Please design the rear bearing support of a motor that is built straight into an aluminium tube.

Datum: the rear face of the stator's stack, measured rearward. The tube's bore is 43.92 mm there, and the stack, 44 mm, is shrunk into it in a warm tube. The winding's end stands 5 mm out of the stack, between 26 and 39 mm diameter, at up to 180 V. The rotor's ball bearing, 10 × 19 × 5 mm, sits from 2 to 7 mm. A wave spring behind it, 15.5 × 18.6 mm and 0.8 mm high when fitted, must be able to push it along. A pinion of 9.95 mm passes through the middle. Gearbox parts turn from 10.5 mm on.

The rotor does 13,000 r/min. Outside, the tube is squeezed by 86 bar of sea. We make 350 a year.

The tube is warmed for the stator anyway, so the plate goes in with the same heat: 44 mm across in a 43.92 mm bore, with no screws. It is 6061-T6 like the tube, so the fit does not change with temperature.

A skirt 1 mm thick reaches forward round the winding and seats on the stack, which sets the bearing's place. The plate ends 9.5 mm behind the stack, 1 mm clear of the gearbox. Skirt, web and bearing boss all stand 1.5 mm off the live winding.

The bearing has to slide on its spring, while the shrink fit and the sea close the seat a little. I therefore bore it to 19.02 mm. Rim and seat are turned in one chucking, so that the rotor runs true in the stator.

Behind the seat a 1.7 mm floor backs the spring, and its 15.5 mm hole lets the pinion through.

The model, in CadQuery:

```python
"""Rear end plate. Its skirt seats on the stator's stack, round the end winding. The gearbox stands a millimetre clear of its back, which is z = 0."""

import cadquery as cq

EDGE = 0.3
LEAD_IN = 0.5
WINDING_ROOM = 42
STATOR_D = 44
STATOR_Z = 54
MOTOR_BEARING = (10, 19, 5, 12.9)
WAVE_SPRING = (15.5, 18.6, 0.8)
REAR_PLATE_Z, REAR_WEB, REAR_BEARING_Z, REAR_BOSS_D = 44.5, 3, 47, 23
REAR_SEAT = 19.02  # 19 F7: the shrink fit and the sea close it, and the 6800 still slides on its spring


def half_section(*corners):
    """The sketch of a turned shape, from corners (diameter, z)."""
    return cq.Workplane("XZ").polyline([(d / 2, z) for d, z in corners]).close()


def rear_plate_section(web):
    seat, width, skirt, bearing_z = REAR_SEAT, MOTOR_BEARING[2], STATOR_Z - REAR_PLATE_Z, REAR_BEARING_Z - REAR_PLATE_Z
    boss, floor = bearing_z + width, bearing_z - WAVE_SPRING[2]
    return half_section((WAVE_SPRING[0], 0), (STATOR_D, 0), (STATOR_D, skirt - 1), (STATOR_D - 2 * EDGE, skirt), (WINDING_ROOM, skirt),
                        (WINDING_ROOM, web), (REAR_BOSS_D, web), (REAR_BOSS_D, boss),
                        (seat + 2 * LEAD_IN, boss), (seat, boss - LEAD_IN), (seat, floor), (WAVE_SPRING[0], floor))


plate = rear_plate_section(REAR_WEB).revolve(360, (0, 0, 0), (0, 1, 0))

result = plate
```
